- Job: fills the gap between a ball nut's carrier plate and the upright that it drives. It goes in last, after the upright has been lowered past the carrier.
- Gap: 19.05 mm, between two flat parallel faces.
- Carrier: its edge is 12.7 wide and 76.2 mm high, with M6 threads 25.4 above and below the middle.
- Upright: clearance holes for M6 at the same places. Each screw is tightened to 8 kN.
- Load: 2,370 N when the motor stalls, level and parallel to the two faces. It acts at the screw's axis, 32.3 mm from the carrier's edge.
- Number: 100 a year.

The thrust tries to tip this block off the upright. Its lever there is 32.3 + 19.05 = 51.35 mm, so the moment is 2,370 x 51.35 = 122 N m.

Two screws at 8 kN, in the middle of a bar 19.05 wide, resist 2 x 8,000 x 9.5 = 152 N m before the bar tips about its edge. A bar only as wide as the carrier's 12.7 edge would resist 102 N m and tip, stretching its screws. So the section is 19.05 square, a stock size of 6061-T6 whose thickness also fills the gap without milling.

In a stall the joint still gapes along one side, though it does not tip. That starts at a third of the tipping moment, 2 x 8,000 x 19.05 / 6 = 51 N m, or 990 N of thrust. Cutting takes about 50 N, which leaves the faces shut.

The bar is sawn to 76.2, the carrier's full height, and drilled through twice. The 6.6 mm holes are 50.8 apart and leave some freedom to line the nut up with its screw.

CAD program (FreeCAD, mm):

```python
"""Nut spacer."""

import FreeCAD as App
import Part
from FreeCAD import Vector

THICK_BAR = 19.05
CLEAR = {3: 3.4, 4: 4.5, 5: 5.5, 6: 6.6, 8: 9, 12: 12.5}
NUT_PLATE_H = 76.2
NUT_PLATE_BOLTS = 50.8

spacer = Part.makeBox(NUT_PLATE_H, THICK_BAR, THICK_BAR, Vector(-NUT_PLATE_H / 2, -THICK_BAR / 2, 0))
for x in (-NUT_PLATE_BOLTS / 2, NUT_PLATE_BOLTS / 2):
    spacer = spacer.cut(Part.makeCylinder(CLEAR[6] / 2, THICK_BAR + 2, Vector(x, 0, -1)))

result = spacer
Part.show(result)
```
